Close the underside of a drone's gear housing, hold the rotor shaft's lower bush and carry a landing leg. Datum: rotor axis, housing's lower edge; x outward, z up, mm.

- Housing: 21 outside, 19.2 inside. Two keys at ±38° reach radius 11.4, 2.6 wide. A tab at the outer end reaches x 12.3, is 4.8 wide and 3.3 high, and takes a 1.4 tapping screw at x 11.05. On each side a band 4 high swells out of the housing's wall and ends at x 5.7, y ±9.7.
- Arm: two more screws at (−11.2, ±6.3), in 3.75 sockets that end at z 2.8. The arm is 11.6 wide and open below as far as its own cover, which starts at x −13.2.
- Bush 3 x 2, bottom at z 0.2; the 1.5 shaft ends at z 0. It takes side load only in flight; at rest the gear's hub, 3.5 across, sits on it at z 2.2.
- A pinion turns above, down to z 3.1, from x −10.1 to −6.6.
- Leg: an ABS tube centred at x 2.8, mouth 7.1 x 8.7 inside, narrowing by 2.9° per side, bonded on.

A landing pushes 15 N up the leg, with 5 N sideways at its foot, 34.5 below the datum. Grass and dust must stay out. Make 400,000 a year.

The floor is a closed disc 1 mm thick with a plate as wide as the arm, which reaches in to x −15.2 and laps 2 mm under the arm's cover, so dirt cannot enter from below and the shaft's end stays covered. The 15 N of a landing presses it against the housing's edge. Only the 5 N sideways can pull on the screws, with about 3 N.

It is moulded in ABS, which bonds to the leg. The bush stands in a short tower with ten flats that it crushes as it is pressed in. Two crossed ribs stiffen the floor under it and stay at z 1.1, below the pinion.

Four pieces of lip stand inside the housing with 0.1 mm of room, too loose to centre the bush. Outside, a band 4 mm high wraps the outer end, with slots for the keys and the tab. Two 3.6 mm pegs enter the arm's sockets and carry the inner screws. The band, 0.05 mm clear of the housing, and the pegs, 0.075 mm clear of their sockets, centre the bush.

A hollow spigot 3.5 mm long points down into the leg. It follows the tube's taper with 0.12 mm all round for adhesive.

The model, in build123d:

```python
"""Front gear cap."""

import math
from build123d import *

ADD = Mode.ADD
CUT = Mode.SUBTRACT
SIDES = (1, -1)
WALL = 1.0
THIN = 0.9
SKIN = 0.95
RIB_DRAFT = 0.6
CLEAR = 1.6
ARMS = {
    "front": dict(pivot=(21.5, -34.5), z=34.5, length=78, sweep=-31, fold=110, ramp=(55.5, 59.5)),
    "rear": dict(pivot=(24, 34.5), z=14, length=74, sweep=32, fold=-116, ramp=(51, 56)),
}
ARM_W = 11.6
HOUSING_R = 10.5
LUG_AT = (-11.2, 6.3)
LUG_Z = (2.8, 7.2)
SOCKET_D = 3.6
KEY_ANGLE, KEY_R, KEY_W = 38, 11.4, 2.6
BAND = ((1, 10.2), (9.5, 9.3, 5), (13.5, 3.2, 3))
TAB_X = 12.3
TAB_W = 4.8
TAB_SCREW = 11.05
CAP_T, BAND_TOP, BAND_JOINT = 1.2, 4, 5.8
LEG_X, LEG_TOP, LEG_TIP, LEG_WALL = 2.8, (9, 10.6), (5.6, 7.6), SKIN
SHAFT_D = 1.5
BUSH_D, BUSH_L, BUSH_Z = 3, 2, (0.2, 8.35)
BUSH_PRESS = 0.06


def tan(degrees):
    return math.tan(math.radians(degrees))


def polar(r, degrees, centre=(0, 0)):
    return centre[0] + r * math.cos(math.radians(degrees)), centre[1] + r * math.sin(math.radians(degrees))


def box(x0, x1, y0, y1, r=0):
    return [(x0, y0, r), (x1, y0, r), (x1, y1, r), (x0, y1, r)]


def bar(a, b, width):
    """The outline of a straight web from a to b."""
    square = math.degrees(math.atan2(b[1] - a[1], b[0] - a[0])) + 90
    return [polar(s * width / 2, square, p) for p, s in ((a, 1), (a, -1), (b, -1), (b, 1))]


def winding(points):
    return math.copysign(1, sum(a[0] * b[1] - a[1] * b[0] for a, b in zip(points, [*points[1:], points[0]])))


def inset(points, by):
    """The outline moved inward; the radii of its corners follow."""
    v = [Vector(p[0], p[1]) for p in points]
    turn = winding(points)
    out = []
    for k, p in enumerate(points):
        a, b = (v[k] - v[k - 1]).normalized(), (v[(k + 1) % len(v)] - v[k]).normalized()
        q = v[k] + Vector(-a.Y - b.Y, a.X + b.X) * (turn * by / (1 + a.dot(b)))
        r = max(p[2] - by * turn * math.copysign(1, a.cross(b).Z), 0.2) if len(p) > 2 and p[2] else 0
        out.append((q.X, q.Y, r))
    return out


def outline(points, plane=Plane.XY, at=0):
    """A face through corners (x, y) or (x, y, radius), on a plane."""
    points = list(points)[::int(winding(points))]
    v = [Vector(p[0], p[1]) for p in points]
    corners = []
    for k, p in enumerate(points):
        if len(p) < 3 or not p[2]:
            corners.append((v[k],))
            continue
        a, b = (v[k - 1] - v[k]).normalized(), (v[(k + 1) % len(v)] - v[k]).normalized()
        half = math.radians(a.get_angle(b)) / 2
        reach = p[2] / math.tan(half)
        corners.append((v[k] + a * reach, v[k] + (a + b).normalized() * (p[2] / math.sin(half) - p[2]), v[k] + b * reach))
    edges = []
    for here, then in zip(corners, corners[1:] + corners[:1]):
        if len(here) == 3:
            edges.append(Edge.make_three_point_arc(*here))
        if (then[0] - here[-1]).length > 1e-5:
            edges.append(Edge.make_line(here[-1], then[0]))
    return plane.offset(at) * Face(Wire(edges))


def prism(points, z0, z1, draft=0, mode=ADD, plane=Plane.XY):
    """Extrudes an outline from z0 to z1; it narrows on the way by the draft."""
    if draft:
        loft([outline(points, plane, z0), outline(inset(points, abs(z1 - z0) * tan(draft)), plane, z1)], ruled=True, mode=mode)
    else:
        extrude(outline(points, plane, z0), z1 - z0, dir=plane.z_dir, mode=mode)


def rib(points, root, tip, mode=ADD, draft=RIB_DRAFT):
    """A rib or slot that has this outline at its tip and widens toward its root."""
    prism(inset(points, -abs(tip - root) * tan(draft)), root, tip, draft, mode)


def post(places, d, root, tip, mode=ADD, draft=RIB_DRAFT):
    """Round bosses or holes of diameter d at their tip, wider toward their root."""
    wide = d / 2 + abs(tip - root) * tan(draft)
    with Locations(*[(x, y, (root + tip) / 2) for x, y in places]):
        if draft:
            Cone(*((wide, d / 2) if root < tip else (d / 2, wide)), abs(tip - root), mode=mode)
        else:
            Cylinder(d / 2, abs(tip - root), mode=mode)


def turned(points, mode=ADD):
    """Revolves a half section (r, z) about z."""
    revolve(outline(points, Plane.XZ), Axis.Z, mode=mode)


LUGS = [(LUG_AT[0], s * LUG_AT[1]) for s in SIDES]


def key_plan(side, gap=0.0):
    """One of the two keys on the housing that clock the gear cap."""
    half, angle = KEY_W / 2 + gap, side * KEY_ANGLE
    return [(*polar(y, angle + 90, polar(x, angle)), 0.3) for x, y, _ in box(HOUSING_R - 0.8, KEY_R + gap, -half, half)]


def tab_plan(gap=0.0):
    return box(HOUSING_R - 0.8, TAB_X + gap, -TAB_W / 2 - gap, TAB_W / 2 + gap, 0.3)


BUSH_SEAT = [polar((BUSH_D - BUSH_PRESS) / 2 / math.cos(math.radians(18)), 36 * k) for k in range(10)]


def leg_section(size):
    return box(LEG_X - size[0] / 2, LEG_X + size[0] / 2, -size[1] / 2, size[1] / 2, size[0] / 2 - 1)


LEG_LEAN = math.degrees(math.atan((LEG_TOP[0] - LEG_TIP[0]) / 2 / (ARMS["front"]["z"] - CAP_T)))
leg = True

band = [*BAND, *[(p[0], -p[1], *p[2:]) for p in BAND[::-1]]]
floor = WALL - CAP_T
with BuildPart() as cap:
    prism(band, -CAP_T, BAND_TOP, RIB_DRAFT)
    post([(0, 0)], 2 * HOUSING_R + 0.1, BAND_TOP + 0.1, 0, CUT)
    rib(box(0, BAND_JOINT, -12, 12), BAND_TOP + 0.1, 0, CUT)
    for side in SIDES:
        rib(key_plan(side, 0.08), BAND_TOP + 0.1, 0, CUT)
    rib(tab_plan(0.08), BAND_TOP + 0.1, 0, CUT)
    turned([(0, -CAP_T), (HOUSING_R, -CAP_T, 0.5), (HOUSING_R, 0), (HOUSING_R - THIN - 0.1, 0), (HOUSING_R - THIN - 0.12, 0.9), (HOUSING_R - THIN - 0.4, 1.2),
            (HOUSING_R - THIN - WALL - 0.15, 1.2), (HOUSING_R - THIN - WALL - 0.2, floor), (BUSH_D / 2 + WALL + 0.05, floor),
            (BUSH_D / 2 + WALL, BUSH_Z[0] + BUSH_L - 0.15), (0, BUSH_Z[0] + BUSH_L - 0.15)])
    for angle in range(0, 360, 90):  # gaps that leave the lip in four pieces
        prism(bar(polar(6.5, angle), polar(HOUSING_R - THIN, angle), 8), 0, 1.3, 0, CUT)
    for angle in (45, 135):  # they stiffen the floor under the lower bush
        rib(bar(polar(HOUSING_R - 1.7, angle), polar(HOUSING_R - 1.7, angle + 180), WALL), floor - 0.1, 1.1)
    prism(box(LUG_AT[0] - 4, -HOUSING_R + 2.5, -ARM_W / 2, ARM_W / 2, 0.8), -CAP_T, 0)
    post(LUGS, SOCKET_D, -CAP_T, LUG_Z[0])
    post(LUGS, CLEAR, -CAP_T - 0.1, LUG_Z[0] + 0.1, CUT, 0)
    post([(TAB_SCREW, 0)], CLEAR, -CAP_T - 0.1, 0.1, CUT, 0)
    prism(BUSH_SEAT, BUSH_Z[0], BUSH_Z[0] + BUSH_L, 0, CUT)
    post([(0, 0)], SHAFT_D + 0.5, BUSH_Z[0] + 0.1, -CAP_T + WALL, CUT, 0)
    if leg:  # spigot for the leg
        spigot = inset(leg_section(LEG_TOP), LEG_WALL + 0.12)
        prism(spigot, -CAP_T, -CAP_T - 3.5, LEG_LEAN)
        rib(inset(spigot, WALL + 0.25), -CAP_T - 3.6, -CAP_T, CUT)

result = cap.part
```
